Design the former that carries one coil of a 480 V choke and insulates it from the core; 30,000 a year.

Datums are the limb's axis and the lower yoke's top.
- **Limb:** 32.5 (±0.25) x 31 mm. A wedge, 20 mm wide, 2.25 mm thick at the head and sloping 1°, is driven down behind it from the former's top and needs 65 mm of depth.
- **Height:** 88.5 mm up to a hold-down strip. The top yoke, 32.5 mm deep over its ties, starts at 93.5 mm.
- **Neighbouring coils:** 60.5 mm pitch.
- **Coil:** 7 x 4 mm wire, two layers of nine turns at 7.35 mm lead, inside bend radius 8 mm, wound under tension directly on the part.
- **Terminals:** two 20 x 2.5 mm bars leave at the front, centred at 6.95 and 83.85 mm. The lower one's 55 mm leg runs up under the turns, centred 19.7 mm from the axis. The upper one's leg runs down outside the turns, centred 31.2 mm from the axis, and is bound to them. A hand may push either with 100 N.

At least 1 mm of solid insulation; class B heat.

One moulding in PA6-GF30 V0 does the insulating, winding and locating. Two mould halves part along the tube, and a slide at each end forms the bore.

The tube is 38 mm wide with 8 mm corners, as the wire needs. Flanges 2.2 mm thick stand 81.4 mm apart. They are 56 mm wide, which leaves 4.5 mm to the next coil. With a 2.5 mm collar below, the height is 88.3 mm under the strip, so there is 0.2 mm of play.

The bore has 0.5° of draft, so six straight lands, 2 mm wide, locate the limb at the front and sides. A groove 68 mm deep at the back takes the wedge. The thinnest wall is about 1.3 mm, at the rear corners.

A 21 mm wide pocket holds the lower leg, a seat carries that bar's root, and cheeks stand beside it. Two ribs under the upper flange stop the top turn; the upper bar begins just beyond them, so its binding to the coil must hold it sideways. Small stops follow the rise of the end turns. Above, 18 mm walls form a 37 mm channel for the yoke. The upper flange has a comb of slots with gussets.

The model, in FreeCAD:

```python
"""Bobbin. The terminals lie on the -x side, and the wedge on the other.

The origin is on the limb's axis, midway between the flanges, 45.4 mm above the lower yoke's top.
"""

import math

import FreeCAD as App
import Part
from FreeCAD import Vector

LIMB = 30
STACK = 31.5
ANGLE_T = 0.5
CLAD_X, CLAD_Y = STACK + 2 * ANGLE_T, LIMB + 2 * ANGLE_T  # every limb, over its angles and liners
TAB_T = 2.5
TAB_BEND = 2.5
TAPE_T = 0.25
ROOT_T = 1
PAPER_T = 0.1
DRAFT, ROOT_R, COIL_H = 0.5, 0.8, 81.4
FLANGE_X, FLANGE_Y, FLANGE_T, FLANGE_R = 68, 56, 2.2, 10
TUBE_REAR, TUBE_Y, TUBE_R = 20.4, 38, 8  # the former of the turns
POCKET_X, POCKET_W, RIB_T, STOP_L = 18.2, 21, 1.5, 3  # the lower terminal's pocket, and stops for the end turns
BORE_X, BORE_Y, BORE_R, BORE_AT = 33.4, 31.5, 1, 0.35  # at its waist; the play lies at the back
LAND_W, LAND_PITCH, PLAY = 2, 14, 0.15  # straight lands in the bore, and their play on each side of the limb
COLLAR = 2.5  # stands on the lower yoke
CHANNEL_W, WALL_T, WALL_H, HEAD_T, HEAD_H = 37, 2, 18, 3, 11.5
COMB_SLOTS, COMB_PITCH, COMB_W, COMB_DEPTH, GUSSET_H = 5, 8.2, 3, 12, 4
FLANGE_Z = COIL_H / 2 + FLANGE_T
WEDGE_SLOPE = 1
GROOVE_L = 68
GROOVE_W = 23
WIRE_T = 4
ENAMEL = 0.08
LAYER_TURNS, LEAD = 9, 7.35  # the lead takes the widest wire over its enamel, with 0.1 to spare
RISE = LEAD / 3  # in each of three corners; the fourth is level
LAYER = WIRE_T + 2 * (ENAMEL + PAPER_T)
INNER_R = TUBE_R + ENAMEL + WIRE_T / 2
OUTER_R = INNER_R + LAYER
BARE = TAPE_T + ENAMEL  # each stripped end lies so much nearer to its leg than the turns do
FRONT_C = POCKET_X + TAB_T + 2 * TAPE_T - TUBE_R
FINISH_X = FRONT_C + OUTER_R + BARE
TAB_Z = COIL_H / 2 - ROOT_T - TAB_T / 2
WIRE_Z = TAB_T / 2 + TAB_BEND - TAB_Z  # lower edge of both ends

ORIGIN, AXIS_X, AXIS_Y, AXIS_Z = Vector(0, 0, 0), Vector(1, 0, 0), Vector(0, 1, 0), Vector(0, 0, 1)


def drafted(width, height, length, draft=DRAFT):
    """Block along +x; its first face, width in y by height in z, is centred on the origin."""
    inset = length * math.tan(math.radians(draft))
    block = Part.makeWedge(
        -width / 2, 0, -height / 2, -height / 2 + inset, -width / 2 + inset,
        width / 2, length, height / 2, height / 2 - inset, width / 2 - inset,
    )
    return block.rotated(ORIGIN, AXIS_Z, -90)


def round_tip(block, length, radius):
    """Rounds the two upright edges at the far end of a drafted block."""
    edges = [
        e for e in block.Edges
        if e.CenterOfMass.x > length - 0.01 and abs(e.CenterOfMass.y) > 1
    ]
    return block.makeFillet(radius, edges)


def bobbin_half(reach):
    """Drawn along +x, the way its mould half leaves; the tube ends at reach."""
    tip, wall = FLANGE_X / 2, CHANNEL_W / 2
    tube = round_tip(drafted(TUBE_Y, 2 * FLANGE_Z + COLLAR, reach), reach, TUBE_R)
    tube = tube.translated(Vector(0, 0, -COLLAR / 2))

    def at_root(edge):
        c = edge.CenterOfMass
        return (
            0.1 < c.x < tip - 1
            and abs(c.y) < TUBE_Y / 2 + 1
            and COIL_H / 2 - 1 < abs(c.z) < FLANGE_Z - 1
        )

    # Flanges and tube
    flange = round_tip(drafted(FLANGE_Y, FLANGE_T, tip), tip, FLANGE_R)
    flange_at = Vector(0, 0, (COIL_H + FLANGE_T) / 2)
    half = tube.multiFuse([flange.translated(flange_at), flange.translated(-flange_at)]).removeSplitter()
    half = half.makeFillet(ROOT_R, [e for e in half.Edges if at_root(e)])

    # Wall beside the yoke, and its thicker head
    for height, thickness in ((WALL_H + FLANGE_T / 2, WALL_T), (HEAD_H, HEAD_T)):
        block = drafted(FLANGE_Y, height, wall + thickness)
        half = half.fuse(block.translated(Vector(0, 0, FLANGE_Z + WALL_H - height / 2)))

    # Comb of lead slots with a gusset on each finger
    slot = drafted(COMB_W, 3 * FLANGE_T, COMB_DEPTH, -DRAFT)
    for k in range(COMB_SLOTS):
        y = (k - (COMB_SLOTS - 1) / 2) * COMB_PITCH
        half = half.cut(slot.translated(Vector(tip - COMB_DEPTH, y, FLANGE_Z)))
    for k in range(1, COMB_SLOTS):
        y, z = (k - COMB_SLOTS / 2) * COMB_PITCH, FLANGE_Z - 1
        sections = []
        for x, width, height in (
            (wall + 1, RIB_T + 0.4, GUSSET_H + 1),
            (tip - 1, RIB_T, 0.5 + 1),
        ):
            sections.append(Part.makePolygon([
                Vector(x, y - width / 2, z),
                Vector(x, y + width / 2, z),
                Vector(x, y + width / 2, z + height),
                Vector(x, y - width / 2, z + height),
                Vector(x, y - width / 2, z),
            ]))
        half = half.fuse(Part.makeLoft(sections, True, True))
    return half.removeSplitter()


def wedge_groove():
    groove = drafted(GROOVE_W, CHANNEL_W / 2, GROOVE_L, WEDGE_SLOPE)
    return groove.rotated(ORIGIN, AXIS_Y, 90).translated(Vector(CHANNEL_W / 4, 0, FLANGE_Z))


def limb_bore():
    """Flares from its waist towards both ends, with rounded corners."""
    length = FLANGE_Z + COLLAR
    flare = length * math.tan(math.radians(DRAFT))
    corner_x, corner_y = BORE_X / 2 - BORE_R, BORE_Y / 2 - BORE_R
    parts = []
    for across, along, angle in ((corner_x, corner_y, 0), (corner_y, corner_x, 90)):
        waist = across + BORE_R
        profile = Part.makePolygon([
            Vector(-waist, -along, 0),
            Vector(waist, -along, 0),
            Vector(waist + flare, -along, length),
            Vector(-waist - flare, -along, length),
            Vector(-waist, -along, 0),
        ])
        slab = Part.Face(profile).extrude(Vector(0, 2 * along, 0))
        parts.append(slab.rotated(ORIGIN, AXIS_Z, angle))
    corner = Part.makeCone(BORE_R, BORE_R + flare, length, ORIGIN, AXIS_Z, 90)
    for angle, x, y in (
        (0, corner_x, corner_y),
        (90, -corner_x, corner_y),
        (180, -corner_x, -corner_y),
        (270, corner_x, -corner_y),
    ):
        parts.append(corner.rotated(ORIGIN, AXIS_Z, angle).translated(Vector(x, y, 0)))
    upper = parts[0].multiFuse(parts[1:]).removeSplitter()
    both = upper.fuse(upper.mirror(ORIGIN, AXIS_Z)).removeSplitter()
    return both.translated(Vector(BORE_AT, 0, 0))


rear = bobbin_half(TUBE_REAR)
front = bobbin_half(FRONT_C + TUBE_R - BARE).mirror(ORIGIN, AXIS_X)
groove, root, top = wedge_groove(), COIL_H / 2 + FLANGE_T / 2, WIRE_Z + (LAYER_TURNS + 1) * LEAD
land = Part.makeBox(1, LAND_W, 2 * FLANGE_Z, Vector(-1, -LAND_W / 2, -FLANGE_Z))
land = land.makeChamfer(
    0.8,
    [e for e in land.Edges if e.CenterOfMass.x > -0.1 and abs(e.CenterOfMass.z) > 1],
)
bobbin = rear.fuse(front).removeSplitter()

# Pocket for the lower terminal's leg, a seat under its root, cheeks beside it, and two ribs over the top turn
pocket_depth = 2 * TAB_T
spread = 2 * pocket_depth * math.tan(math.radians(DRAFT))
pocket = drafted(POCKET_W + spread, COIL_H - FLANGE_T + spread, pocket_depth)
bobbin = bobbin.cut(pocket.translated(Vector(-POCKET_X - pocket_depth, 0, -FLANGE_T / 2)))
cheek_y = (POCKET_W + RIB_T) / 2
for low, high, width, places in (
    (-root, -TAB_Z - TAB_T / 2 - TAPE_T, POCKET_W + RIB_T, [0]),
    (-root, WIRE_Z, RIB_T, [-cheek_y, cheek_y]),
    (top, root, RIB_T, [-cheek_y, cheek_y]),
):
    rib = drafted(width, high - low, FINISH_X + WIRE_T / 2 - POCKET_X).rotated(ORIGIN, AXIS_Z, 180)
    for y in places:
        bobbin = bobbin.fuse(rib.translated(Vector(-POCKET_X, y, (low + high) / 2)))

# Stops that follow the rise of the first and the last inner turn
for k, face in enumerate((TUBE_Y / 2, TUBE_REAR, TUBE_Y / 2)):
    for low, high in ((-root, WIRE_Z + k * RISE), (top - LEAD + k * RISE, root)):
        stop = Part.makeBox(RIB_T, 2 * STOP_L, high - low, Vector(-RIB_T / 2, -face - STOP_L, low))
        bobbin = bobbin.fuse(stop.rotated(ORIGIN, AXIS_Z, 90 * k))
bobbin = bobbin.removeSplitter()

# Bore for the limb, with lands at the front and the sides and the wedge's groove at the back
bobbin = bobbin.cut(limb_bore())
for angle, face in ((0, CLAD_X / 2), (90, CLAD_Y / 2 + PLAY), (-90, CLAD_Y / 2 + PLAY)):
    for y in (-LAND_PITCH / 2, LAND_PITCH / 2):
        bobbin = bobbin.fuse(
            land.translated(Vector(-face, y, -COLLAR / 2)).rotated(ORIGIN, AXIS_Z, angle)
        )
bobbin = bobbin.cut(groove)

# Channel for the yoke
channel = drafted(2 * FLANGE_Y, CHANNEL_W, WALL_H, -DRAFT).rotated(ORIGIN, AXIS_Y, -90)
bobbin = bobbin.cut(channel.translated(Vector(0, 0, FLANGE_Z)))

result = bobbin.removeSplitter()
Part.show(result)
```
